This control panel for a mains heater is glued in a sloping recess, on a ledge 2.5 mm below its face; the recess is 196 mm wide at the bottom, 190.6 mm at the top and 60.9 mm high, its sides lean in 12°, its top wall is square to the face, its sill runs inward and up from the lower edge at 42° to the face, its ledge corners have 1.25 mm radius except at the sill, and the ledge is open over x ±84, y 8.5 to 55 from the middle of the lower edge. A board 8.5 mm behind the face has 3 mm screws at (±72, 12), (±30.5, 12) and (±72, 51), displays of 50.3 × 19 mm at (±30, 44), 3 mm lamps at (−62.5, 49), (−62.5, 39) and (69.5, 34.5), triangular keys of 7.5 mm circumradius at (±18.5, 18) and (±42.5, 18), pointing up and down in turn from the left, and an 8.5 mm round key at (69.5, 26.5). A film covers the face and gives under a finger's 4 N; 3,000 a year.

With mains in the same case I choose flame-retardant PC-ABS, moulded 2.5 mm thick to fill the height from ledge to face. The outline leaves about 0.2 mm a side in the recess. Its side edges lean 12° like the recess's walls; the upper edge leans as much, and so stands clear of the square wall above it. The lower edge is bevelled at 42° to the face to lie on the sill, and the other back edges are rounded 1.25 mm to sit in the ledge's corners.

Six bosses, 6.5 mm across, reach 6 mm back through the ledge's opening and set the board's distance. Their 2.4 mm pilot holes stop 1.5 mm below the face, so the screws bite deeply and nothing shows in front.

The displays get windows 0.5 mm larger all round, and the lamps 3.5 mm holes. Keys have 0.45 mm of play, enough for the board's position to vary without a key rubbing. Round each key the face is dished 0.6 mm deep over 15.5 mm, so the film can bend down under a fingertip and does not bottom on the panel first.

The model, in FreeCAD:

```python
"""Panel."""

import FreeCAD as App
import Part
from FreeCAD import Vector
import math

WALL = 2.5
DRAFT = 0.6
RECESS_TAPER = 12
PANEL_SLOPE = 43
LEDGE_R = WALL / 2  # where the ledge meets the recess's walls, and on the panel's back to match
BOSS_D, PILOT_D = 6.5, 2.4
PANEL_PLATE = (195.6, 190.2, 0.6, 60.5)  # width below and above, lower and upper edge; a piece of its own
ARROWS = [(-42.5, 18, 0), (-18.5, 18, 180), (18.5, 18, 0), (42.5, 18, 180)]  # x, y, turn
START = (69.5, 26.5)
KEYS = [(x, y) for x, y, _ in ARROWS] + [START]
DISH_D, DISH_DEPTH = 15.5, 0.6
ARROW_R = 7.5
ARROW_CORNER = 0.8
START_D = 8.5
KEY_PLAY = 0.45
LAMPS = [(-62.5, 49), (-62.5, 39), (69.5, 34.5)]
LAMP_HOLE = 3.5
DISPLAYS = [(-30, 44), (30, 44)]
DISPLAY = (50.3, 19, 8)
BOARD_DEPTH = 8.5
CONTROL_SCREWS = [(-72, 12), (-30.5, 12), (30.5, 12), (72, 12), (-72, 51), (72, 51)]

DOWN = Vector(0, 0, -1)


def grown(size, by):
    return size[0] + 2 * by, size[1] + 2 * by


def rounded(points, radius):
    """Closed wire through the points, its corners rounded."""
    corners = []
    for i, p in enumerate(points):
        u = (points[i - 1] - p).normalize()
        v = (points[(i + 1) % len(points)] - p).normalize()
        half = u.getAngle(v) / 2
        reach = radius / math.tan(half)
        middle = p + (u + v).normalize() * (radius / math.sin(half) - radius)
        corners.append((p + u * reach, middle, p + v * reach))
    edges = []
    for i, (start, middle, end) in enumerate(corners):
        edges.append(Part.LineSegment(corners[i - 1][2], start).toShape())
        edges.append(Part.Arc(start, middle, end).toShape())
    return Part.Wire(edges)


def triangle(x, y, turn, radius, corner):
    angles = [math.radians(turn + a) for a in (90, 210, 330)]
    return rounded([Vector(x + radius * math.cos(a), y + radius * math.sin(a), 0) for a in angles], corner)


def rectangle(x, y, width, height, corner):
    w, h = width / 2, height / 2
    return rounded(
        [Vector(x - w, y - h, 0), Vector(x + w, y - h, 0), Vector(x + w, y + h, 0), Vector(x - w, y + h, 0)],
        corner,
    )


def panel_outline(below, above, low, high, inset=0, z=0):
    lean = math.atan((below - above) / 2 / (high - low))
    side = inset / math.cos(lean)
    b = below / 2 - inset * math.tan(lean) - side
    a = above / 2 + inset * math.tan(lean) - side
    return rounded(
        [Vector(-b, low + inset, z), Vector(b, low + inset, z), Vector(a, high - inset, z), Vector(-a, high - inset, z)],
        2 - inset,
    )


def tapered(x, y, z, radius, height, taper, direction):
    end = radius - height * math.tan(math.radians(taper))
    return Part.makeCone(radius, end, height, Vector(x, y, z), direction)


def dishes():
    """Room round each key for the overlay to give."""
    return [tapered(x, y, 0, DISH_D / 2, DISH_DEPTH, 55, DOWN) for x, y in KEYS]


def make_panel():
    inset = WALL * math.tan(math.radians(RECESS_TAPER))
    panel = Part.makeLoft([panel_outline(*PANEL_PLATE), panel_outline(*PANEL_PLATE, inset, -WALL)], True, True)
    panel = panel.makeFillet(LEDGE_R, [e for e in panel.Edges if e.CenterOfMass.z < -WALL + 0.01])

    below_sill = Part.makeBox(220, 20, 10, Vector(-110, -10, -10))
    below_sill.Placement = App.Placement(Vector(0, 0.1, 0), App.Rotation(Vector(1, 0, 0), 1 - PANEL_SLOPE))
    panel = panel.cut(below_sill)  # lies on the recess's sill

    bosses = [tapered(x, y, -WALL, BOSS_D / 2, BOARD_DEPTH - WALL, DRAFT, DOWN) for x, y in CONTROL_SCREWS]
    panel = panel.multiFuse(bosses).removeSplitter()
    pilots = [
        tapered(x, y, -BOARD_DEPTH, PILOT_D / 2, BOARD_DEPTH - 1.5, DRAFT, Vector(0, 0, 1))
        for x, y in CONTROL_SCREWS
    ]
    panel = panel.cut(pilots)
    panel = panel.cut(dishes())

    openings = [rectangle(x, y, *grown(DISPLAY, 0.5), 0.8) for x, y in DISPLAYS]
    openings += [triangle(x, y, turn, ARROW_R + 2 * KEY_PLAY, ARROW_CORNER + KEY_PLAY) for x, y, turn in ARROWS]
    holes = [Part.Face(wire).extrude(DOWN * WALL) for wire in openings]
    holes += [Part.makeCylinder(LAMP_HOLE / 2, WALL, Vector(x, y, -WALL)) for x, y in LAMPS]
    holes.append(Part.makeCylinder(START_D / 2 + KEY_PLAY, WALL, Vector(*START, -WALL)))
    return panel.cut(holes).removeSplitter()


result = make_panel()
Part.show(result)
```
